Every potato grid we sell has one of these behind its blades, three grids to a machine, so 9,000 a year. The same piece must serve blades of 0.5, 0.6 and 0.8 mm.

It takes the cutting force from the blades' ends and passes it to two wing nuts on M8 rod ends. Datum: the joint face towards the blade holder, a flange 112 mm square.

- The holder's raised ring, 89 mm square, stands 6 mm into this piece.
- Blade tangs are 88 mm long overall and must bear 6.5 mm from the datum. Behind that, the blades' bodies are 80 mm long and reach 9.2 mm.
- Rod ends: 130 mm apart on one diagonal. The holder alone locates the grid on them. They leave 12 mm for this piece under the nuts.
- Two M4 screws from the holder's side, 130 mm apart on the other diagonal, hold the two together.

Force: up to 880 N in all, with 112 N on one end of a 0.8 mm blade. Food, water and salt; three are carried with each machine, so weight matters.

Three per machine and a weight limit speak for aluminium: A356, gravity die cast as a solid ring, 112 mm square and 12 mm deep. Thick, plain sections feed well and stay stiff between the two nuts.

A rebate 89.6 mm square and 6.5 mm deep takes the holder's ring with 0.3 mm to spare on each side. Its floor is the lip that the blades bear on. The opening there is 82 mm, so the tangs rest on 3 mm at each end, while the 80 mm bodies pass through. One end of a 0.8 mm blade presses with 112 N on 2.4 mm², about 47 MPa. A plain lip without slots suits all three blade sizes, so one die does for all.

The opening widens towards the outlet, which lets sticks and core go freely. Outer walls have 2° of draft.

The rod holes are 9 mm, so they clear the rods and don't fight the holder over position. The other two corners are tapped M4.

CAD program (OpenSCAD, mm):

```openscad
/*
Blade frame. z runs towards the outlet; the joint face, from which the brief measures, lies at z = 3.
*/

$fn = 96;

ROD_Y = 65;
CAST_R = 1;
WINDOW = 81; // the square that the blades span
WINDOW_R = 8;
FRAME = 112;
FRAME_R = 10;
FRAME_T = 15;
FLANGE = 3;
RING = 4;
RING_PLAY = 0.3;
ROOT_R = 0.5;
BACK_Z = 9.5;
CORNER = ROD_Y / sqrt(2);
ROD_HOLES = [[CORNER, CORNER], [-CORNER, -CORNER]];
SCREW_HOLES = [[CORNER, -CORNER], [-CORNER, CORNER]];
ROD_CLEAR = 9;
ROD_SINK = 10;
SCREW = 4;
SCREW_SINK = 6;
DRAFT = 2;
CORE_DRAFT = 3;
eps = 0.01;

function unit(v) = v / norm(v);

// Points of an arc of radius r that rounds the corner p between a and b.
function fillet(a, p, b, r, steps = 12) =
    let (
        u = unit(a - p),
        v = unit(b - p),
        half = acos(u * v) / 2,
        inward = unit(u + v),
        across = unit(u - v),
        centre = p + inward * r / sin(half)
    )
    [for (i = [0 : steps])
        let (t = (90 - half) * (1 - 2 * i / steps))
        centre + r * (sin(t) * across - cos(t) * inward)];

// A square block with round corners. The profile gives [corner radius, z]
// and starts and ends on the corner's axis; size and radius hold at its foot.
module rounded_block(size, radius, profile) {
    flat = size / 2 - radius;
    last = len(profile) - 1;

    for (x = [-flat, flat], y = [-flat, flat])
        translate([x, y, 0])
            rotate_extrude()
                polygon(profile);

    for (a = [0, 90])
        rotate([0, 0, a])
            rotate([90, 0, 0])
                linear_extrude(height = 2 * flat, center = true)
                    polygon(concat(
                        [for (p = profile) [flat + p[0], p[1]]],
                        [for (i = [last : -1 : 0]) [-flat - profile[i][0], profile[i][1]]]
                    ));
}

module outer_block() {
    foot = [FRAME_R, FLANGE];
    top = [FRAME_R - (FRAME_T - FLANGE) * tan(DRAFT), FRAME_T];

    rounded_block(FRAME, FRAME_R, concat(
        [[0, FLANGE], foot],
        fillet(foot, top, [0, FRAME_T], CAST_R),
        [[0, FRAME_T]]
    ));
}

module window_core() {
    foot = [WINDOW_R, BACK_Z];
    top = [WINDOW_R + (FRAME_T - BACK_Z) * tan(2 * CORE_DRAFT), FRAME_T];
    edge = fillet(foot, top, top + [1, 0], CAST_R);

    rounded_block(WINDOW + 1, WINDOW_R, concat(
        [[0, BACK_Z - eps], [WINDOW_R, BACK_Z - eps], foot],
        edge,
        [[edge[len(edge) - 1][0], FRAME_T + eps], [0, FRAME_T + eps]]
    ));
}

module rebate_core() {
    rebate = RING + RING_PLAY;
    radius = WINDOW_R + rebate;
    mouth = [radius, FLANGE];
    root = [radius - (BACK_Z - FLANGE) * tan(DRAFT), BACK_Z];
    edge = fillet(mouth + [1, 0], mouth, root, ROOT_R);

    rounded_block(WINDOW + 2 * rebate, radius, concat(
        [[0, FLANGE - eps], [edge[0][0], FLANGE - eps]],
        edge,
        fillet(mouth, root, [0, BACK_Z], ROOT_R),
        [[0, BACK_Z]]
    ));
}

// A solid ring with a rebate for the holder's ring; its lip bears the blades' tangs.
module frame_casting() {
    difference() {
        outer_block();
        window_core();
        rebate_core();
    }
}

// A through hole of diameter d with a 90 degree countersink at the top.
module csk_hole(d, sink) {
    translate([0, 0, FLANGE - eps])
        cylinder(h = FRAME_T - FLANGE + 2 * eps, d = d);
    translate([0, 0, FRAME_T - sink / 2])
        cylinder(h = sink / 2 + eps, r1 = 0, r2 = sink / 2 + eps);
}

difference() {
    frame_casting();
    for (p = ROD_HOLES)
        translate(p) csk_hole(ROD_CLEAR, ROD_SINK);
    for (p = SCREW_HOLES)
        translate(p) csk_hole(SCREW, SCREW_SINK);
}
```
